A turntable's cabinet has a frame 376 mm square. This is its upright at two opposite corners; 120 are needed a year.

Datum: the frame's outer corner, at the post's foot.
- It stands on a corner pad and carries a top plate 314 mm up.
- An 8 mm base plate meets it at the foot, its edges 6 mm inside both outer faces. Rails along both sides end 40 mm from the corner. Pad, base plate and rails are joined to it for good, but for one upper rail that comes out for service.
- Panels on foam gaskets close both outer faces. Their M6 screws come at heights 12, 160 and 298 mm, 24 mm from the corner on the louvred side, which is the left one seen from outside, and 16 mm on the plain side.
- From 164 to 307 mm up, a motor 130 mm square stands in one such corner, its sides 10 mm inside the outer faces. Tightening its belt can bring it up to 3 mm nearer to both.
- Load: 1.8 kN down, 0.7 kN up, and 0.37 kN sideways at the top, in any direction.

The motor decides the section. It comes within 10 mm of both outer faces, so a square tube is out. An equal angle of 40 x 6 leaves its inside corner open and clears the motor by 4 mm, or by 1 mm when the belt's adjustment is at its outer end.

The legs end where the rails begin, so the rails butt against them, and the outer faces give the gaskets a flat land. S235 angle welds well and only needs sawing to 314 mm.

Six M6 threads go straight through the 6 mm wall, one diameter deep, so no nuts are needed behind. They are drilled in a jig after welding, which would otherwise pull them out of place. At a pair of threads 372 mm² of steel is left, and 1.8 kN gives 5 MPa. The sideways load, with no help from the upper rails, bends the post with 0.37 kN × 314 mm = 116 N m, about 74 MPa about the angle's weak axis. Stiffness and thread depth set the wall, not strength.

CAD program (build123d, mm):

```python
"""Right post."""

from build123d import *

CABINET = 384
CABINET_H = 314
PANEL_T = 2
PLAIN_SCREW_X, LOUVRE_SCREW_X, SCREW_ROWS = 172, 164, (12, 160, 298)  # rows: above the pads
GASKET_GAP = 2
POST, POST_WALL = 40, 6  # equal angle
FRAME = CABINET - 2 * (PANEL_T + GASKET_GAP)
UP = (Align.CENTER, Align.CENTER, Align.MIN)


def post_holes(hand):
    """The panels' threads in a post, whose outer corner is the z axis: the place on the outer face, and the way in."""
    first, second = (FRAME / 2 - x for x in (LOUVRE_SCREW_X, PLAIN_SCREW_X)[::hand])
    return [spot for z in SCREW_ROWS for spot in (((0, first, z), (1, 0, 0)), ((second, 0, z), (0, 1, 0)))]


hand = 1

with BuildPart() as angle:
    with BuildSketch():
        Polygon((0, 0), (POST, 0), (POST, POST_WALL), (POST_WALL, POST_WALL), (POST_WALL, POST), (0, POST), align=None)
    extrude(amount=CABINET_H)
    with Locations(*[Plane(origin=at, z_dir=way) for at, way in post_holes(hand)]):
        Cylinder(6 / 2, POST_WALL, align=UP, mode=Mode.SUBTRACT)

result = angle.part
```
